A toy dog needs a nose that a child can't pull off with 90 N; 100,000 a year, indoors. It fills a pocket in the face, about 28 wide and 18 mm high and up to 5.8 mm deep, whose floor leans 12° with the lower edge foremost. From the point where the pocket's central axis meets that floor, a round socket of 5.5 mm runs 5 mm back, and its end wall is 2 mm thick with a 2.9 mm hole, reached from inside the head.

The hole behind the socket invites a screw from inside, which leaves the show face clean and can't be reached by a child. I mould the nose in coloured ABS, so it needs no paint.

It is a hollow cushion with a 3 mm skin, 8.5 mm high at its crown, and its rim slopes by 0.22 to sit flat on the pocket's floor. Hollow, it sinks far less than a solid lump would. A 5.2 mm boss stands in the centre and reaches 5 mm behind the rim to the bottom of the socket, so it also locates the nose. At the crown its wall is 1.8 mm. Behind a 1.6 mm skin, where about 1 mm would be safe, that would leave a sink mark in the middle of the show face. So I make the skin 3 mm, which puts the boss's wall at only 1.8 / 3 = 60% of it, and give the mould's cavity a fine matt texture to hide what is left. The thicker skin takes longer to cool, but it also strengthens the boss's root, through which the whole pull passes.

The boss has a 2.08 mm pilot for a 2.6 × 8 tapping screw. After the 2 mm wall, 6 mm of the screw are left in the boss, and the last 2 mm of them are its point. At 90 N the shear round the 4 mm of full thread is 90 / (π × 2.6 × 4) = 2.8 MPa, which ABS carries easily.

The model, in FreeCAD, without the texture:

```python
"""Nose. The origin is where the pocket's axis meets its floor; y points up and z out of the face.
NOSE_Z and NOSE_FOOT are the heights of that point and of the socket's bottom, from the middle of the head."""

import math
import FreeCAD as App
import Part
from FreeCAD import Vector

DRAFT = 0.6
BIG = (2.6, 8, 4.9, 2.1, 2.08, 2.9, 5.2, 5.5)
NOSE = ([(0, 8.3), (8, 7.8), (13.3, 4.8), (12.3, -2), (7, -7.6), (0, -9.6), (-7, -7.6), (-12.3, -2), (-13.3, 4.8), (-8, 7.8)], (0, 0), (8.5, 0), (8.5, 0), (2.5, 2.5))
NOSE_Z = 61
NOSE_TILT = -0.22
NOSE_FOOT = 56


def peg(at, z0, z1, d, draft=DRAFT):
    """A round feature up along z: d across at z0, and narrower toward z1 (wider, with a negative draft)."""
    top = d / 2 - (z1 - z0) * math.tan(math.radians(draft))
    return Part.makeCone(d / 2, top, z1 - z0, Vector(*at, z0))


def spaced(rows, count):
    """count + 1 rows at even steps along a list of rows."""
    run = [0]
    for a, b in zip(rows, rows[1:]):
        run.append(run[-1] + math.dist(a, b))
    result = []
    for k in range(count + 1):
        s = run[-1] * k / count
        i = max(j for j in range(len(rows) - 1) if run[j] <= s)
        t = (s - run[i]) / (run[i + 1] - run[i])
        result.append([a + (b - a) * t for a, b in zip(rows[i], rows[i + 1])])
    return result


def outline(points, count):
    """Points at even steps on a smooth closed curve, anticlockwise. It starts on the centre line and crosses it level.
    The given points run clockwise."""
    points = [Vector(*p) for p in points]
    points.append(points[0])
    last = len(points) - 1
    steps = [(b - a).Length for a, b in zip(points, points[1:])]
    knots = [0.0]
    for h in steps:
        knots.append(knots[-1] + h)

    # slopes of the cubic spline with unit tangents at its ends
    slopes = [Vector(1, 0, 0) for p in points]
    for _ in range(80):
        for i in range(1, last):
            g, h = steps[i - 1], steps[i]
            chords = (points[i] - points[i - 1]) * (3 * h / g) + (points[i + 1] - points[i]) * (3 * g / h)
            slopes[i] = (chords - slopes[i - 1] * h - slopes[i + 1] * g) * (1 / (2 * (g + h)))

    poles = [points[0]]
    for i, h in enumerate(steps):
        poles += [points[i] + slopes[i] * (h / 3), points[i + 1] - slopes[i + 1] * (h / 3)]
    poles.append(points[-1])
    curve = Part.BSplineCurve()
    curve.buildFromPolesMultsKnots(poles, [4] + [2] * (last - 1) + [4], knots, False, 3)
    return curve.discretize(Number=count + 1)[:-1][::-1]


def oval(angle, fullness):
    c, s = math.cos(angle), math.sin(angle)
    k = (abs(c) ** fullness + abs(s) ** fullness) ** (-1 / fullness)
    return k * c, k * s


def surface(rings):
    """A smooth face through closed rings of points."""
    skin = Part.BSplineSurface()
    skin.approximate(Points=[[*ring, ring[0]] for ring in rings], DegMin=3, DegMax=3, Continuity=2, Tolerance=0.03, ParamType="ChordLength")
    return skin.toShape()


def closed(faces):
    shell = Part.Shell(faces)
    shell.sewShape()
    return Part.Solid(shell)


def dome(rings, tip, inset, tilt=0):
    """Lofts rings from the rim at z = 0 to a tip. inset: how far inside the skin it lies."""
    grid = []
    for i, ring in enumerate(rings):
        row = []
        for j, p in enumerate(ring):
            up = (rings[i + 1][j] if i + 1 < len(rings) else tip) - rings[i - 1][j] if i else Vector(0, 0, 1)
            out = (ring[(j + 1) % len(ring)] - ring[j - 1]).cross(up)
            out.normalize()
            row.append(p - out * inset)
        grid.append(row)
    grid.append([tip - Vector(0, 0, inset)] * len(rings[0]))
    skin = surface([[Vector(p.x, p.y, p.z + tilt * p.y) for p in row] for row in grid])
    rim = max((e for e in skin.Edges if not e.Degenerated), key=lambda e: e.Length)
    floor = Part.makeFace(Part.Wire([rim]), "Part::FaceMakerBullseye").Faces[0]
    if floor.normalAt(0, 0).z < 0:
        floor.reverse()  # the skin's own normal points inward, so the floor's does too
    return closed([skin, floor])


def pillow(shape, inset, tilt=0):
    """A cushion: its outline swells to a crown."""
    points, middle, (high, rise), fullness = shape[0], Vector(*shape[1]), shape[2], shape[4][0]
    ring = outline(points, 72)
    reach = sum((p - middle).Length for p in ring) / len(ring)
    curve = [(r * (reach - h * high * math.tan(math.radians(3 * DRAFT))), h * high) for r, h in (oval(math.pi * k / 200, fullness) for k in range(101))]
    rings = []
    for r, h in spaced(curve, 28)[:-1]:
        row = [middle + (p - middle) * (r / reach) for p in ring]
        rings.append([q + Vector(0, 0, h * (1 + rise * (q.y - middle.y) / high)) for q in row])
    return dome(rings, middle + Vector(0, 0, high), inset, tilt)


def post(at, z0, z1, screw=BIG):
    """A screw boss with its free end at z0."""
    return peg(at, z0, z1, screw[6], -DRAFT)


foot = NOSE_FOOT - NOSE_Z
nose = pillow(NOSE, 0, NOSE_TILT)
nose = nose.cut(pillow(NOSE, 3, NOSE_TILT))  # a thick skin, so that the boss hardly sinks the show face
nose = nose.fuse(post((0, 0), foot, NOSE[2][0] - 0.9)).removeSplitter()
nose = nose.cut(peg((0, 0), foot, NOSE[2][0] - 2, BIG[4]))

result = nose
Part.show(result)
```
